- Job: cross-member at the front foot of a steel column. It carries a tray table that juts out forward.
- Datum: the beam's own centre; y along it, x forward, z up.
- The column's two side walls end at x -17.5, at y ±220 to ±225, and are welded on. A deck 5 mm thick meets the same face, its top at z 17.5.
- Two table brackets, 5 mm thick, are welded on at y ±70. They lie on top and down the front face at x 17.5.
- Two M6 jack screws stand on top at y ±170 and steady the table's corners.
- Two lashing lugs, 29 mm wide, are welded on underneath, from y ±190 outward.
- Load: a 100 N hand at the table's front edge, 281 mm ahead of the centre, besides the 4.7 kg table.
- Any open end will be closed by a welded cap, and the whole is stove-coated.
- 120 a year.

The table's overhang twists this beam more than it bends it. A hand gives 100 x 0.281 = 28 N m. The table's own weight, 118 mm ahead of the centre, adds 4.7 x 9.81 x 0.118 = 5.4 N m. Of these 33.4 N m each half carries 16.7 N m to its side wall. An open angle would wind up under that, so I use square tube. With a mean enclosed area of 32 x 32 mm and a 3 mm wall, the shear stress is 16,700 / (2 x 1,024 x 3) = 2.7 MPa.

The tube is 35 mm S235, sawn to 450 mm so that it covers the ends of both side walls. Flat faces suit the fillet welds to deck and brackets.

The jack screws thread into the top wall. Three millimetres is only three turns of M6, but the table pushes down on them and the load is small. Two 5 mm holes in the front wall, at y ±178, vent the closed tube during welding and stoving.

The part in CadQuery (millimetres):

```python
"""Front beam."""

import cadquery as cq

HALF_W = 225
BEAM = 35
BEAM_WALL = 3
BEAM_VENT_Y = 178
JACK_Y = 170

inside = (
    cq.Workplane("XY")
    .box(BEAM - 2 * BEAM_WALL, 2 * HALF_W, BEAM - 2 * BEAM_WALL)
    .edges("|Y")
    .fillet(1)
)

beam = (
    cq.Workplane("XY")
    .box(BEAM, 2 * HALF_W, BEAM)
    .edges("|Y")
    .fillet(BEAM_WALL + 1)
    .cut(inside)
    .copyWorkplane(cq.Workplane("XY", origin=(0, 0, BEAM / 2)))
    .pushPoints([(0, -JACK_Y), (0, JACK_Y)])
    .hole(6, BEAM / 2)
    .copyWorkplane(cq.Workplane("YZ", origin=(BEAM / 2, 0, 0)))
    .pushPoints([(s * BEAM_VENT_Y, 0) for s in (-1, 1)])  # vents for welding and stoving
    .hole(5, BEAM / 2)
)

result = beam
```
